Where the thumb's motor lead enters the palm of a prosthetic hand, the opening has to be shut against dirt, and the lead has to be held so that thumb movement does not pull on the board.

The opening is a window of 9.0 × 7.0 mm with 2.5 mm corner radii. It is 5 mm deep, in a nylon liner 2 mm thick with a 3 mm collar behind it. The collar's wall is only 0.8 mm.

The lead is six fine wires, twisted to a bundle of 1.9 mm. It arrives with its plug already fitted, and the plug is larger than any hole that would grip the wires. The lead flexes on the thumb's side whenever the thumb swings or bends. The part is fitted by hand from the back, and should come out again for repair. 300 a year.

Something soft has to fill the window, grip the wires and go on sideways, because the plug is already fitted. A flat block of 3 mm silicone sheet does all three, and a laser cuts it complete without a mould.

- The outline is 9.3 × 7.3 mm, 0.15 mm larger than the window on every side. That holds it by friction, and the silicone gives before the 0.8 mm collar does.
- The hole is 1.7 mm for the 1.9 mm bundle, so it grips without cutting in.
- A 0.2 mm slit runs from the hole to one long edge. The wires slip in through it. As the block is pressed in it is squeezed by 0.3 mm across its width, which closes the slit.
- At 3 mm thick it fills the collar's depth.

It seals against dust and crumbs, but it is no watertight seal.

The model, in build123d:

```python
"""Lead grommet. Shuts the liner's window round the thumb's lead, and grips it; its slit closes as it is pressed in."""

from build123d import *

CUT = Mode.SUBTRACT
GAP = 0.1
WINDOW = (9.0, 7.0, 2.5)
CLIP_D = 1.9
GROMMET_T, GROMMET_GRIP = 3.0, 0.15


def panel(us, vs, r=0.0, mode=Mode.ADD):
    with Locations((sum(us) / 2, sum(vs) / 2)):
        RectangleRounded(us[1] - us[0], vs[1] - vs[0], r, mode=mode) if r else Rectangle(us[1] - us[0], vs[1] - vs[0], mode=mode)


with BuildPart() as part:
    with BuildSketch():
        RectangleRounded(WINDOW[0] + 2 * GROMMET_GRIP, WINDOW[1] + 2 * GROMMET_GRIP, WINDOW[2] + GROMMET_GRIP)
        Circle(CLIP_D / 2 - GAP, mode=CUT)
        panel((-GAP, GAP), (-WINDOW[1], 0), mode=CUT)
    extrude(amount=GROMMET_T)

result = part.part
```
